A helicopter's two-stroke twin is cooled by a fan on its upright crankshaft. This part catches the fan's air and leads it down to the cylinders. Datum: crank axis; z = 0 at the seat; x positive aft.

- Fan: 80 mm diameter, z = 7 to 30.5, drawing from above. A 49 mm clutch drum turns on its axis from z = 31 up.
- Seat: a flat baffle, with a window over each cylinder's fins, closes the underside aft of x = -24. It runs on forward inside the part to x = -51.5, 101 mm wide. Two M4 threads lie below it at x = 31.5, y = ±38.
- The front cylinder's fins reach x = -95 and z = -20, and need air too.
- Side frames, inner faces at y = ±28, have openings with corners (x, z) at (-62, -15), (-46, 36), (61, 36), (99, 15), (115, 1), (115, -81), (-62, -81). Only there may it be wider.
- Hot mufflers begin at y = -64. The front cylinder's exhaust port runs out to its muffler at x = -45.5 to -25.5, with its top at z = -23.
- Engine vibration, petrol and oil; 2 a year.

The shape is a hollow, double-curved drum with a duct on its front. A mould can't pay for two a year, so I have it sintered in PA12, which bears petrol and oil, with 2 mm walls.

The drum is up to 106 mm wide and passes through the frames' openings. That leaves 11 mm of air to the mufflers, and 8 mm between the skirt and the front exhaust port below it; whether it is enough for nylon has to be tested hot. The roof runs 1.5 mm above the vanes, so little air slips back over them. Its 66 mm intake leaves an open ring round the clutch drum.

Forward of the openings the part narrows to a hood 54 mm wide, 1 mm clear of each frame, which reaches over the front fins. There the skirt goes down to z = -15; aft of x = -24.5 it stops at the seat. Two 11 mm posts stand over the threads. Their 8.2 mm wells let the screw heads down to a 3 mm floor, so the screws are short and clamp solid material.

CAD program (CadQuery, mm):

```python
"""Shroud, drawn in the helicopter's coordinates: the crank axis stands at x = -55.5, and the seat lies at z = 1107."""

import cadquery as cq

SIDES = (-1, 1)
CLEAR = {2.5: 2.9, 3: 3.4, 4: 4.5, 5: 5.5, 6: 6.6, 8: 9}  # clearance holes
PLATE = 3
LOWER_Y = 25 + PLATE
PINION = 10
MAIN_GEAR = 64
GEAR_MODULE = 1.5
ENGINE_X = -GEAR_MODULE * (PINION + MAIN_GEAR) / 2
ENGINE_TOP = 1104
FAN_INTAKE = 66
SHROUD = ((1092, -112, 40, 53), (1116, -107, 36, 53), (1133, -101, 16, 50), (1141, -98, 0, 46))  # z, front, back, half width
SHROUD_POSTS, SHROUD_WALL, SHROUD_R, SHROUD_SEAT, SHROUD_STEP = [(-24, s * 38) for s in SIDES], 2, 22, ENGINE_TOP + 3, -80
HOOD, HOOD_Y = ((-156, 1106), (-103, 1136)), LOWER_Y - 1  # the roof of the duct to the front cylinder, between the frames


def window(xs, ys, r):
    """A rectangle between limits, with rounded corners."""
    corners = [(xs[0], ys[0]), (xs[1], ys[0]), (xs[1], ys[1]), (xs[0], ys[1])]
    face = cq.Face.makeFromWires(cq.Wire.makePolygon(corners, close=True))
    return face.fillet2D(r, face.Vertices())


foot, top, ((nose, knee), (neck, roof)) = SHROUD[0][0], SHROUD[-1][0], HOOD


def bell(wall):
    """The lofted body, drawn in by wall."""
    sections = []
    for z, front, back, half in SHROUD:
        height = z - wall * (z > 1120) - 0.1 * wall * (z == foot)
        section = window((front + wall, back - wall), (wall - half, half - wall), SHROUD_R - wall)
        sections.append(section.moved(cq.Location(cq.Vector(0, 0, height))).outerWire())
    return cq.Workplane(obj=cq.Solid.makeLoft(sections))


def duct(wall):
    """The hood over the front cylinder, drawn in by wall."""
    return (
        cq.Workplane("XZ")
        .polyline([
            (SHROUD_STEP, foot - wall),
            (nose + wall, foot - wall),
            (nose + wall, knee - 0.6 * wall),
            (neck + 0.3 * wall, roof - wall),
            (SHROUD_STEP, roof - wall),
        ])
        .close()
        .extrude(HOOD_Y - wall, both=True)
    )


def posts(d, length, z):
    """Upright cylinders at the posts, from z upwards."""
    return cq.Workplane("XY", origin=(0, 0, z)).pushPoints(SHROUD_POSTS).circle(d / 2).extrude(length)


shroud = bell(0).union(duct(0)).cut(bell(SHROUD_WALL)).cut(duct(SHROUD_WALL))

seat = cq.Workplane("XY", origin=(SHROUD_STEP, -70, foot - 1)).box(
    60 - SHROUD_STEP, 140, SHROUD_SEAT - foot + 1, centered=False
)
intake = cq.Workplane("XY", origin=(ENGINE_X, 0, top + 1)).circle(FAN_INTAKE / 2).extrude(-6)

shroud = (
    shroud.cut(seat)
    .union(posts(11, top - SHROUD_SEAT - 0.5, SHROUD_SEAT))
    .cut(posts(CLEAR[4], 4, SHROUD_SEAT))
    .cut(posts(8.2, 40, SHROUD_SEAT + 3))
    .cut(intake)
)

result = shroud
```
